- One of the two lower arms of a hand-driven scissor jack that tilts a treadmill.
- Datum: the axis of its foot pin, 8 mm in diameter, between foot cheeks 37.2 apart.
- The opposite arm turns on a parallel pin 30 mm away. Both must always stand at equal and opposite angles.
- At 130 mm from the datum a round trunnion of 19.05 mm passes through, with retaining rings 37.2 apart. An upper arm, 32.2 wide outside, turns on the same trunnion, inside this arm.
- The jack's screw runs level through the trunnion. Outside it sits a thrust bearing 24 mm across.
- Swing: 18° to 69° above level.
- Load: 370 N along the arm at the lowest angle.
- Drips of urine and water.
- 60 a year.

Both pins want support on two sides and the upper arm has to fit inside, which makes this a channel: 1.9 mm steel, laser cut, bent and zinc plated. It is 36.6 mm wide outside, so 0.3 mm is left on each side in the foot and beside the upper arm. Strength is no issue: 370 N over two cheeks presses on the 8 mm pin with 12 MPa.

To keep the two arms in step, gear teeth are cut straight into the cheeks' ends. Module 2 with 15 teeth to the circle gives a pitch radius of 15 mm, half the pin distance. Five teeth are enough, since the swing passes little more than two. The teeth of the two cheeks are half a pitch apart, so an arm meshes with its own copy turned round and one part serves both sides.

The teeth need room, because the load pushes the two arms toward each other: with 0.2 mm of play on the pin in each arm's holes and as much in the foot's, they close by 0.4 x cos 18° = 0.38 mm. The eye's full radius of 12.7 mm would leave the tips only 0.3 mm at the roots, and they would strike. So the eye is cut back to a radius of 12.2 mm between the teeth, which leaves 0.8 - 0.38 = 0.42 mm. The backlash is 0.5 mm, since the closing takes 0.28 mm of it; 0.3 mm would leave next to nothing. At 69° the arms close less, and one can then turn by 1.5° against the other.

The web stops 14 mm short of the trunnion's axis, which lets the thrust bearing pass when the arm is steep. The web also has three 12 mm holes.

The model, in build123d:

```python
"""Lower arm, lying level on its web. The origin is 16.5 mm straight below the foot pin's axis, in the plane of the web's underside; X runs toward the trunnion."""

from collections import namedtuple
from math import acos, cos, degrees, pi, radians, sin, tan
from build123d import *

JACK_T = 1.9
ARM_LEN = 130
JACK_GAP = 0.3
UPPER_W = 32.2
LOWER_W = UPPER_W + 2 * (JACK_T + JACK_GAP)
ARM_EYE, ARM_EDGE, ARM_WEB = 12.7, 8, (6, ARM_LEN - 14)
WEB_HOLE_D, WEB_HOLES = 12, (60, 80, 100)  # in the lower arms
MODULE, SECTOR_TEETH, BACKLASH = 2, 15, 0.5
TOOTH_ROOT = 12.2  # the eye's radius between the teeth; the pins' play lets the arms close by 0.38
PIN_X = MODULE * SECTOR_TEETH / 2
PIN_D = 8
PIN_PLAY = 0.2
TRUNNION_D = 19.05
X, Y, Z = Vector(1, 0, 0), Vector(0, 1, 0), Vector(0, 0, 1)


def polar(r, angle):
    return r * cos(radians(angle)), r * sin(radians(angle))


Flange = namedtuple("Flange", "at along span face")


def rectangle(x0, x1, y0, y1, corner=0):
    with BuildSketch() as sketch:
        with Locations(((x0 + x1) / 2, (y0 + y1) / 2)):
            Rectangle(x1 - x0, y1 - y0)
        if corner:
            fillet(sketch.vertices(), corner)
    return sketch.sketch


def fold(base, flanges, t):
    """A sheet with flanges bent up square, at an inner radius of one thickness. Each stands right of its line."""
    extrude(base, t, dir=Z)
    with BuildSketch() as bend:
        with Locations((0, 2 * t)):
            Circle(2 * t)
            Circle(t, mode=Mode.SUBTRACT)
        Rectangle(2 * t, 2 * t, align=(Align.MAX, Align.MIN), mode=Mode.INTERSECT)
    for at, along, (start, end), face in flanges:
        out = along.cross(Z)
        extrude(Plane(at + along * start, x_dir=-out, z_dir=along) * bend.sketch, end - start, dir=along)
        extrude(Plane(at + out * t + Z * 2 * t, x_dir=along, z_dir=out) * face, t, dir=out)


def sector(first):
    """Five involute teeth of the jack's sectors, from that angle on."""
    base, root, tip = PIN_X * cos(radians(20)), TOOTH_ROOT, PIN_X + MODULE
    involute = lambda r: degrees(tan(acos(base / r)) - acos(base / r))
    half = lambda r: degrees((pi * MODULE - BACKLASH) / (4 * PIN_X)) + involute(PIN_X) - involute(r)
    with BuildSketch() as tooth:
        with BuildLine() as flank:
            Line(polar(root - 2, half(base)), polar(base, half(base)))
            ThreePointArc(*[polar(r, half(r)) for r in (base, PIN_X + 0.3, tip)])
            mirror(flank.line, Plane.XZ)
            for r, angle in ((root - 2, half(base)), (tip, half(tip))):
                Line(polar(r, angle), polar(r, -angle))
        make_face()
    with BuildSketch() as sketch:
        with PolarLocations(0, 5, first, 5 * 360 / SECTOR_TEETH):
            add(tooth.sketch)
    return sketch.sketch


def arm_cheek(first_tooth):
    teeth = sector(first_tooth)
    with BuildSketch() as sketch:
        add(rectangle(0, ARM_LEN, 0, ARM_EYE + ARM_EDGE))
        with Locations((0, ARM_EYE), (ARM_LEN, ARM_EYE)):
            Circle(ARM_EYE)
        with Locations((0, ARM_EYE)):
            # the eye is cut back from the first tooth's middle to the last one's
            Polygon((0, 0), *[polar(2 * ARM_EYE, first_tooth + k * 360 / SECTOR_TEETH) for k in range(5)], align=None, mode=Mode.SUBTRACT)
            Circle(TOOTH_ROOT)
            add(teeth)
            Circle((PIN_D + PIN_PLAY) / 2, mode=Mode.SUBTRACT)
        with Locations((ARM_LEN, ARM_EYE)):
            Circle((TRUNNION_D + PIN_PLAY) / 2, mode=Mode.SUBTRACT)
    return sketch.sketch


def channel(width, web, span, front, rear):
    """The web lies along X. Both cheeks are given as seen from the front."""
    edge = width / 2 - 2 * JACK_T
    return (rectangle(*web, -edge, edge),
            [Flange(Y * -edge, X, span, front), Flange(Y * edge, -X, (-span[1], -span[0]), rear.mirror(Plane.YZ))], JACK_T)


def arm_sheet(width, holes=()):
    """The two cheeks' teeth are half a pitch apart, so that an arm meshes with its own copy, turned round."""
    plain, cheeks, t = channel(width, ARM_WEB, ARM_WEB, arm_cheek(84), arm_cheek(84 + 180 / SECTOR_TEETH))
    with BuildSketch() as web:
        add(plain)
        for x in holes:
            with Locations((x, 0)):
                Circle(WEB_HOLE_D / 2, mode=Mode.SUBTRACT)
    return web.sketch, cheeks, t


with BuildPart() as part:
    fold(*arm_sheet(LOWER_W, WEB_HOLES))

result = part.part
```
